- Bottom member on each long side of a pedestal's cover frame. It ties two upright end plates together and holds the frame down on a steel deck.
- Datum: inner face of one end plate, at the deck's top. The other end plate is 509.9 mm away.
- The deck has M6 rivet nuts at 105 and 405 mm, on a line 7.9 mm inside the frame's outer face. Their thread runs from 5.8 to 13 mm below the deck's top. They can be reached only from above.
- A removable side panel, 1.9 mm thick and flush with the frame's outer face, begins 39.1 mm above the deck.
- It carries the cover only, not the machine inside.
- Two in each pedestal, 400 a year.

A solid flat bar does both jobs: its ends weld to the plates, and screws go straight down through it. A folded angle would need less steel, but it would give the end plates much less to weld to.

I use 15.875 x 38.1 mm steel bar, sawn to 509.9 mm. The width puts the screw line in the bar's middle, 7.9 mm from the outer face. A 10 mm screw head then has full support and stays 1 mm clear of the side panel's inner face. The height fills the space under the panel and leaves a 1 mm gap.

Two 6.6 mm holes run through the full height at 105 and 405 mm. An M6 x 50 screw reaches 11.9 mm below the bar. It engages 6.1 mm of the rivet nut's thread, about one diameter, which is enough.

The part in build123d (millimetres):

```python
"""Pedestal trim. It lies along z from the end plate's inner face, with y up. Its section is centred on the z axis, so the deck's top is at y = -19.05."""

from collections import namedtuple
from functools import cache
from math import hypot, radians, tan
from build123d import *

CLEARANCE = {2.5: 2.9, 3: 3.4, 4: 4.5, 5: 5.5, 6: 6.6, 8: 9, 10: 11, 12: 13.5}
Y = Vector(0, 1, 0)
Z = Vector(0, 0, 1)
DECK_T = 3.04
PEDESTAL_X0 = -343
PEDESTAL_X1 = 173
TRIM_H = 38.1
TRIM_T = 15.875
PEDESTAL_L, PEDESTAL_MID = PEDESTAL_X1 - PEDESTAL_X0, (PEDESTAL_X0 + PEDESTAL_X1) / 2
PEDESTAL_INSIDE = PEDESTAL_L - 2 * DECK_T


def eased(points):
    """An outline with its chamfers drawn out: a third number at a corner is the chamfer there."""
    out = []
    for k, p in enumerate(points):
        if len(p) == 2:
            out.append(p)
            continue
        for q in (points[k - 1], points[(k + 1) % len(points)]):
            f = p[2] / hypot(q[0] - p[0], q[1] - p[1])
            out.append((p[0] + (q[0] - p[0]) * f, p[1] + (q[1] - p[1]) * f))
    return out


def half_section(points):
    """A closed (radius, z) outline, to revolve about z."""
    with BuildSketch(Plane.XZ) as s:
        with BuildLine():
            Polyline(*eased(points), close=True)
        make_face()
    return s.sketch


Drilling = namedtuple("Drilling", "at along d depth tap pitch thread sink cbore ream nut", defaults=(0, 0, 0, 0, None, False, 0))


def plain(places, along, d, depth, **more):
    return [Drilling(Vector(at), along, d, depth, **more) for at in places]


def turned(points):
    with BuildPart() as p:
        revolve(half_section(points), Axis.Z)
    return p.part


@cache
def cutter(d, depth, tap, thread, sink, cbore):
    r = d / 2
    mouth = [(tap / 2, -0.5), (tap / 2, thread), (r, thread)] if tap else [(r, -0.5)]
    if sink:
        mouth = [(sink / 2 + 0.5, -0.5), (r, sink / 2 - r)]
    if cbore:
        mouth = [(cbore[0] / 2, -0.5), (cbore[0] / 2, cbore[1]), (r, cbore[1])]
    return turned([(0, -0.5), *mouth, (r, depth), (0, depth + r / tan(radians(59)))])


def cutters(holes):
    return [cutter(h.d, h.depth, h.tap, h.thread, h.sink, h.cbore).moved(Plane(h.at, z_dir=h.along).location * Rot(0, 0, 37)) for h in holes]


Bar = namedtuple("Bar", "kind w h wall length holes windows edge", defaults=((), (), 0))
TRIM_SCREWS_X = (PEDESTAL_MID - 150, PEDESTAL_MID + 150)
TRIM = Bar("rect", TRIM_T, TRIM_H, 0, PEDESTAL_INSIDE, plain([(0, TRIM_H / 2, PEDESTAL_INSIDE / 2 + x - PEDESTAL_MID) for x in TRIM_SCREWS_X], -Y, CLEARANCE[6], TRIM_H + 1))
bar = TRIM

with BuildPart() as p:
    with BuildSketch():
        if bar.kind in ("round", "tube"):
            Circle(bar.w / 2)
            if bar.wall:
                Circle(bar.w / 2 - bar.wall, mode=Mode.SUBTRACT)
        elif bar.kind == "box":
            RectangleRounded(bar.w, bar.h, 1.5 * bar.wall)
            RectangleRounded(bar.w - 2 * bar.wall, bar.h - 2 * bar.wall, 0.5 * bar.wall, mode=Mode.SUBTRACT)
        elif bar.kind == "angle":
            Rectangle(bar.w, bar.wall, align=Align.MIN)
            Rectangle(bar.wall, bar.h, align=Align.MIN)
        else:
            Rectangle(bar.w, bar.h)
    extrude(amount=bar.length)
    if bar.edge:
        chamfer(p.faces().filter_by(Plane.XY).edges(), bar.edge)
    for at, way, length, width, r, depth in bar.windows:
        with BuildSketch(Plane(at - way, x_dir=Z, z_dir=way)):
            SlotOverall(length, width) if 2 * r == width else RectangleRounded(length, width, r)
        extrude(amount=depth + 1, mode=Mode.SUBTRACT)
    if bar.holes:
        add(cutters(bar.holes), mode=Mode.SUBTRACT)

result = p.part
```
